The right shoulder covers a robotic mower's rear corner between wheel and caster; x runs rearward from the drive axle, y to the right, heights from the lawn. Below, it meets a skirt along a sloping seam through (124, 226, 115), (278, 226, 98) and (376, 128, 107), with screws from below at (134, 205), (220, 209), (258, 209), (286, 172) and (324, 106); the skirt itself is screwed to the body, on this side at (162, 124) and (200, 60); the tyre ahead sweeps to x 113, the body's edge above is at height 168, and a metal carrying handle passes over it, its underside at about 175 near x 255, y 145, where fingers need 40 mm, and with a seat for a 3.5 mm screw at (297, 102.5, 185) from which the corner can hang. A hand may lean on it with 150 N at (340, 135), in sun, mud and rain, on 60,000 mowers a year.

The leaning hand asks for a stiff shell, so the shoulder is PP-GF30 with a 4 mm wall, injection moulded. It starts at x 124, 11 mm behind the tyre.

Its top is one smooth skin that is hollowed under the handle. Near x 255 it lies at about 127 mm, which leaves some 48 mm for the fingers.

The skirt alone would leave the rear corner hanging far out. A hollow post therefore rises from the skin to the handle's seat at 185 and takes a screw from below. It is 11 mm across at the top round a 7.6 mm well, so about 50 mm² of plastic carry the pull. The hand presses farther out than the post: from the line through the skirt's two screws to the body it is 159 mm away, the post 105 mm. So 150 N pull the post with 150 × 159 / 105 = 227 N, which makes 4.6 MPa, a light pull for PP-GF30.

Five bosses reach down from the skin to the skirt's screws. The lower edge follows the seam with a gap of 0.1 mm. All bosses, the post and the walls draw in one direction, so the mould needs no side cores.

The model, in FreeCAD:

```python
"""Right shoulder."""

import math

import FreeCAD as App
import Part
from FreeCAD import Vector

SHELL = 4
WALL = 3
DRAFT = 1
RIB_DRAFT = 0.6
FAR = 500  # beyond every piece
SKIN_NET = 16  # meshes each way in a free-form skin
PILOT = {2.9: 2.3, 3.5: 2.8, 4.2: 3.3}
CLEAR = {2.9: 3.2, 3.5: 3.9, 4.2: 4.6}
BOSS = {2.9: 6, 3.5: 7.2, 4.2: 8.6}
MEDIUM = 3.5
LARGE = 4.2
FLOOR_Z = 96
HANDLE_INNER_EDGE = 185
HANGER_D, HANGER_WELL_D, HANGER_FOOT_Z = 11, 7.6, 140  # the dark posts by which the shoulders, and with them the skirt's rear, hang on the handle frame
SKIRT_SIDE = [(124, 226, 5), (273, 226, 24), (368, 126, 20), (349, 90, 5), (290, 90, 20)]
SHOULDER_PLAN = [*SKIRT_SIDE, (249.4, 67.6, 10), (168, 152, 10), (124, 152, 5)]
SHOULDER_SEAM = [(124, 226, 115), (278, 226, 98), (376, 128, 107)]
SHOULDER_ROWS = {116: (152, 152, 151, 149, 146, 138, 126), 165: (154, 153, 150, 144, 142, 134, 122), 210: (156, 151, 138, 132, 136, 130, 117), 255: (158, 148, 129, 126, 131, 125, 111),
                 300: (159, 150, 136, 132, 126, 114, 101), 340: (159, 150, 136, 123, 112, 100, 88), 384: (156, 140, 117, 104, 94, 84, 74)}  # x: heights at the SHOULDER_ACROSS; it is hollowed under the handle
SHOULDER_ACROSS, SHOULDER_TOP_Z = (60, 105, 135, 160, 182, 205, 230), 164
SHOULDER_SCREWS = [(134, 205, 116), (220, 209, 108), (258, 209, 104), (286, 172, 112), (324, 106, 130)]  # x, y, seat


def outline(points, inset=0):
    """Wire of a polygon of (x, y, corner radius), moved inward by inset."""
    corners = [(Vector(x, y, 0), r) for x, y, r in points]
    if sum(a.cross(b).z for (a, _), (b, _) in zip(corners, corners[1:] + corners[:1])) < 0:
        corners.reverse()
    bends = []
    for k, (p, r) in enumerate(corners):
        come = (p - corners[k - 1][0]).normalize()
        go = (corners[(k + 1) % len(corners)][0] - p).normalize()
        left = Vector(-come.y - go.y, come.x + go.x, 0).normalize()
        half = math.atan2(come.cross(go).z, come.dot(go)) / 2
        side = math.copysign(1, half)
        p, r = p + left * (inset / math.cos(half)), r and max(r - side * inset, 0.4)
        reach = r * math.tan(abs(half))
        bends.append((p - come * reach, p + left * (side * r * (1 / math.cos(half) - 1)), p + go * reach))
    edges = []
    for (start, middle, end), (following, _, _) in zip(bends, bends[1:] + bends[:1]):
        if (end - start).Length > 1e-6:
            edges.append(Part.Arc(start, middle, end).toShape())
        if (following - end).Length > 1e-6:
            edges.append(Part.makeLine(end, following))
    return Part.Wire(edges)


def taper(height, draft=DRAFT):
    return abs(height) * math.tan(math.radians(draft))


def prism(points, z0, z1, draft=DRAFT, inset=0):
    """A drafted extrusion: the outline stands at z0 and narrows toward z1."""
    foot = outline(points, inset).translated(Vector(0, 0, z0))
    head = outline(points, inset + taper(z1 - z0, draft)).translated(Vector(0, 0, z1))
    return Part.makeLoft([foot, head], True, True)


def spline_points(points, parameters):
    """Evenly spaced points along a smooth curve through the given ones."""
    curve = Part.BSplineCurve()
    curve.interpolate(Points=list(points), Parameters=[float(t) for t in parameters])
    return curve.discretize(SKIN_NET + 1)


def crowned(rows, stations, lower=0):
    """All that lies under a smooth skin through rows {x: heights at the stations along Y}."""
    crowns = [spline_points([Vector(x, y, z - lower) for y, z in zip(stations, heights)], stations) for x, heights in rows.items()]
    ribs = [spline_points(points, rows) for points in zip(*crowns)]
    skin = Part.BSplineSurface()
    skin.approximate(Points=ribs, DegMin=3, DegMax=3, Continuity=2, Tolerance=0.005, ParamType="ChordLength")
    return skin.toShape().extrude(Vector(0, 0, -FAR / 2))


def post(at, d, z0, z1, draft=0):
    """A round post or hole: d across at z0, narrowing toward z1."""
    base, axis = Vector(at[0], at[1], z0), Vector(0, 0, math.copysign(1, z1 - z0))
    if draft:
        return Part.makeCone(d / 2, d / 2 - taper(z1 - z0, draft), abs(z1 - z0), base, axis)
    return Part.makeCylinder(d / 2, abs(z1 - z0), base, axis)


def cored_bosses(places, screw, root):
    """Bosses on (x, y, seat) whose holes run on to the wall."""
    return [post(p, BOSS[screw], p[2], root, -RIB_DRAFT).cut(post(p, PILOT[screw], p[2], root, RIB_DRAFT)) for p in places]


def below(a, b, c, offset=0):
    """A block of all that lies under the plane through three points, raised by offset."""
    a, b, c = Vector(*a), Vector(*b), Vector(*c)
    normal = (b - a).cross(c - a).normalize()
    if normal.z < 0:
        normal = normal * -1
    block = Part.makeBox(2 * FAR, 2 * FAR, FAR, Vector(-FAR, -FAR, -FAR))
    place = App.Placement(a + normal * offset, App.Rotation(Vector(0, 0, 1), normal))
    return block.transformed(place.toMatrix())


def shoulder_form(wall):
    form = crowned(SHOULDER_ROWS, SHOULDER_ACROSS, 1.1 * wall)
    return form.common(prism(SHOULDER_PLAN, FLOOR_Z - 6, SHOULDER_TOP_Z, DRAFT, wall - 0.6))


hanger = (297, 102.5, HANDLE_INNER_EDGE)

room = shoulder_form(SHELL)
for boss in cored_bosses(SHOULDER_SCREWS, LARGE, SHOULDER_TOP_Z):
    room = room.cut(boss)

shoulder = shoulder_form(0)
crown = max([f for f in shoulder.Faces if isinstance(f.Surface, Part.BSplineSurface)], key=lambda f: f.Area)
shoulder = shoulder.makeFillet(2, crown.Edges)
shoulder = shoulder.fuse(post(hanger, HANGER_D, hanger[2], HANGER_FOOT_Z, -DRAFT))
shoulder = shoulder.cut(room)

# the bosses reach down through the seam to their seats
under_seam = below(*SHOULDER_SEAM, offset=0.1)
for p in SHOULDER_SCREWS:
    under_seam = under_seam.cut(post(p, BOSS[LARGE] + 1, p[2], 160, -DRAFT))
shoulder = shoulder.cut(under_seam)

shoulder = shoulder.cut(post(hanger, HANGER_WELL_D, hanger[2] - WALL, HANGER_FOOT_Z, -DRAFT))
shoulder = shoulder.cut(post(hanger, CLEAR[MEDIUM], hanger[2] - WALL, hanger[2]))

result = shoulder
Part.show(result)
```
